Before a serviceman sets the shoulder's exact zero with a pin, he brings the lower arm roughly upright by eye. Give him a fixed index on the turret, just below the arm's round foot.

Positions are from the shoulder axis, rearward first, then up. The turret's flat face has two M8 threads, at (92, -218) and (142, -192). A round drum of radius 208 about the axis stands 1 mm proud of that face; its edge is rounded by 5, so it measures only 206 where it meets the face. A cable clip 12 wide is screwed to the face at (162, -180) and must stay free. The arm's foot has a rim of radius 180 and turns 15 mm in front of the face, so the index and its fixings must stay within that depth.

It carries no load but may be knocked by a boot or a tool. Black paint, dusty hall, 300 a year.

An index needs edges in the right place and little else, so this is a flat laser-cut plate of S235. At 5 mm it shrugs off a knock, and with an M8 cap head it stands 13 from the turret's face, 2 inside the room given.

The upper edge is hollow, with a bend of radius 200, and runs round the drum at 208 to 211 from the shoulder axis. It therefore lies as close under the foot's rim as the drum lets it. The edge ends in two corners of only 3 radius, at about (38, -207) and (140, -156), which the eye can pick out against the rim.

The foot's rim is plain and round: by itself it has nothing that comes opposite a corner, and the index couldn't show when the arm is upright. The lower arm's designer is therefore asked for a mark: a line 20 long, scribed and painted black on the foot's cream near face, from the rim at about (34, -177) straight toward the shoulder axis. It is made opposite the plate's front corner while the zero pin holds the arm upright.

The lower outline simply wraps the two screws, with corners of 6. The rear edge passes the cable clip by 0.8. The 9 mm holes leave the M8 screws half a millimetre all round, which is fine for a coarse index.

The part in CadQuery (millimetres):

```python
"""Zero plate. The shoulder axis lies at x = -300, y = 650; x runs rearward, y up, and z = 0 lies on the turret's face."""

import cadquery as cq

CLEARANCE = {3: 3.4, 4: 4.5, 5: 5.5, 6: 6.6, 8: 9, 10: 11, 12: 13.5, 16: 17.5, 20: 22}

ARM_STOP_HOLES = [(-208, 432), (-158, 458)]

ZERO_THICK = 5
ZERO_PLATE = [(-262, 443, 3), (-212, 408, 6), (-136, 452, 6), (-160, 494, 3), (-208, 460, 200)]  # an index: its first corner stands opposite a line on the lower arm's foot when the arm is upright

part = cq.Workplane("XY").polyline([(x, y) for x, y, _ in ZERO_PLATE]).close().extrude(ZERO_THICK)
for x, y, r in ZERO_PLATE:
    part = part.edges("|Z").edges(cq.selectors.NearestToPointSelector((x, y, ZERO_THICK / 2))).fillet(r)

result = (
    part.faces(">Z")
    .workplane(origin=(0, 0, 0))
    .pushPoints(ARM_STOP_HOLES)
    .hole(CLEARANCE[8])
)
```
